Design the gear that takes the drive off a small servo motor, turning both ways at up to 11,500 rpm and giving 8.1 mN m at stall. Measured from the motor's front face, its plain 1.5 mm shaft ends at 4.5 mm; the driven plastic wheel (42 teeth, module 0.3, 20 degrees, profile shift -0.4) lies from 2.85 to 4.15 mm at a centre distance of 7.66 mm, and a fixed bore, 3.95 mm across at its narrowest beside the gear, surrounds the shaft, except where the wheel reaches in, up to a roof at 4.9 mm. It runs greased, and 50,000 are needed a year.

The centre distance and the wheel leave room for nine teeth. Cut without shift they would be badly undercut, so I shift them out by 0.4, which matches the wheel's -0.4. The tip circle is then 3.54 mm, 0.2 mm clear of the bore.

The root circle is 2.19 mm, which leaves about 0.35 mm of metal over the shaft. Brass C360 turns and hobs cleanly at this size, and bar stock suits the quantity.

The pinion is pressed on with 0.02 mm of interference. A lead-in 1.55 mm across and 0.6 mm deep starts it on the shaft, but its 0.05 mm of play still lets it tilt by nearly 6 degrees. A flat ram, square to the shaft, therefore presses it home, since a tilted pinion would run out at the teeth. It is 2.2 mm long and ends flush with the shaft, so it overlaps the wheel at both faces.

CAD program (CadQuery, mm):

```python
"""Motor pinion. z = 0 is its end toward the motor, 2.3 mm from the motor's front face."""

import math
import cadquery as cq

pressure_angle = 20
motor_pinion = (0.3, 9, 0.4, 0.02)  # module, teeth, shift, backlash
press = 0.02
motor_pinion_length = 2.2
bore_chamfer = 0.1
motor_pinion_mouth = (1.55, 0.6)  # diameter and depth: it guides the pinion onto the shaft before the press begins
motor_shaft_d = 1.5


def polar(radius, angle):
    return radius * math.cos(math.radians(angle)), radius * math.sin(math.radians(angle))


def toothed(module, teeth, shift, backlash):
    """Involute teeth with round roots and one tooth on +X."""
    angle, pitch = math.radians(pressure_angle), module * teeth / 2
    base = pitch * math.cos(angle)
    root = module * (teeth - 2.5 + 2 * shift) / 2
    tip = module * (teeth + 2 + 2 * shift) / 2
    thickness = module * (math.pi / 2 + 2 * shift * math.tan(angle)) - backlash

    def half_tooth(radius):
        roll = math.acos(min(1, base / radius))
        return math.degrees(thickness / (2 * pitch) + math.tan(angle) - angle - math.tan(roll) + roll)

    foot = root + 0.3 * module
    radii, step = [foot + (tip - foot) * k / 5 for k in range(6)], 360 / teeth
    outline = cq.Workplane("XY").moveTo(*polar(foot, -half_tooth(foot)))
    for middle in (k * step for k in range(teeth)):
        rising = [polar(r, middle - half_tooth(r)) for r in radii]
        falling = [polar(r, middle + half_tooth(r)) for r in reversed(radii)]
        outline = (
            outline.spline(rising[1:], includeCurrent=True)
            .threePointArc(polar(tip, middle), falling[0])
            .spline(falling[1:], includeCurrent=True)
            .threePointArc(polar(root, middle + step / 2), polar(foot, middle + step - half_tooth(foot)))
        )
    return outline.close()


length = motor_pinion_length
hole = motor_shaft_d - press
mouth_d, mouth_depth = motor_pinion_mouth

bore = (
    cq.Workplane("XZ")
    .polyline(
        [
            (0, 0),
            (mouth_d / 2 + bore_chamfer, 0),
            (mouth_d / 2, bore_chamfer),
            (mouth_d / 2, mouth_depth),
            (hole / 2, mouth_depth),
            (hole / 2, length),
            (0, length),
        ]
    )
    .close()
    .revolve(360, (0, 0), (0, 1))
)

result = toothed(*motor_pinion).extrude(length).cut(bore)
```
